- Transmits a small servo's turn to a carburettor shaft on a shaking engine.
- Both shafts are 5 mm in diameter and face each other. Each has a 2 mm cross pin, 8 mm long. Measured from the engine's axis, the pins stand at 23 and 63 mm.
- The carburettor's shaft ends at 26 mm and the servo's at 61. The carburettor's body reaches out to 19 mm, and the servo's face is at 66.
- On the way the part passes an 11 mm hole in a thin wall.
- Motion: 90 degrees at most. The shafts may stand 1 mm out of line, and one may move 0.5 mm lengthwise.
- Torque: 0.2 N m.
- Fuel spray and engine vibration.
- Quantity: 12 a year.

A rigid coupling would pass the engine's shake into the servo's bearings. So the part is a loose sleeve that drives only through the cross pins.

It is turned from 6061, 8 mm outside and 45.5 mm long, which leaves 1.5 mm all round in the wall's hole. The 5.4 mm bore gives 0.2 mm round each shaft. With the pins 40 mm apart, 1 mm of offset tilts the sleeve by only 1.4 degrees, and the bore allows that.

A slot 2.04 mm wide is milled through each end and left open, so the sleeve simply pushes over the pins. Lost motion is about 0.6 degrees an end. The slots' closed ends let the sleeve float 0.5 mm either way, and keep it 0.5 mm off the carburettor. At the other end of its float it just reaches the servo's face.

Torque is no problem: 0.2 N m across the walls is 30 N a side, or about 12 MPa on 1.3 x 2 mm.

The model, in build123d:

```python
"""Torque rod. A loose sleeve with a slot over a cross pin at each end: it turns the carburettor's shaft, and lets it stand 1 off the servo's or slide 0.5."""

from build123d import *

SIDES = (-1, 1)  # toward the carburettor, toward the servo
ROD_D = 8
ROD_BORE = 5.4
ROD_Y = (20, 65.5)
ROD_PINS = (23, 63)
ROD_SLOT = 2.04
ROD_FLOAT = 0.5


def outline(corners, radius=0, plane=Plane.XY):
    """A polygon as a sketch, with its corners rounded."""
    turn = sum(a[0] * b[1] - a[1] * b[0] for a, b in zip(corners, [*corners[1:], corners[0]]))
    with BuildSketch(plane) as shape:
        Polygon(*(corners if turn > 0 else corners[::-1]), align=None)
        if radius:
            fillet(shape.vertices(), radius)
    return shape.sketch


def turned(corners, mode=Mode.ADD):
    """Revolves (radius, z) corners about z."""
    revolve(outline(corners, plane=Plane.XZ), Axis.Z, mode=mode)


def sleeve(outside, inside, z0, z1, edge=0.3):
    """The section of a ring with broken outer edges."""
    return [(inside / 2, z0), (outside / 2 - edge, z0), (outside / 2, z0 + edge), (outside / 2, z1 - edge), (outside / 2 - edge, z1), (inside / 2, z1)]


with BuildPart() as rod:
    turned(sleeve(ROD_D, ROD_BORE, *ROD_Y))
    with BuildSketch(Plane.YZ):
        for z, s in zip(ROD_PINS, SIDES):
            SlotCenterPoint((0, z + s * 5), (0, z - s * ROD_FLOAT), ROD_SLOT)
    extrude(amount=ROD_D, both=True, mode=Mode.SUBTRACT)

result = rod.part
```
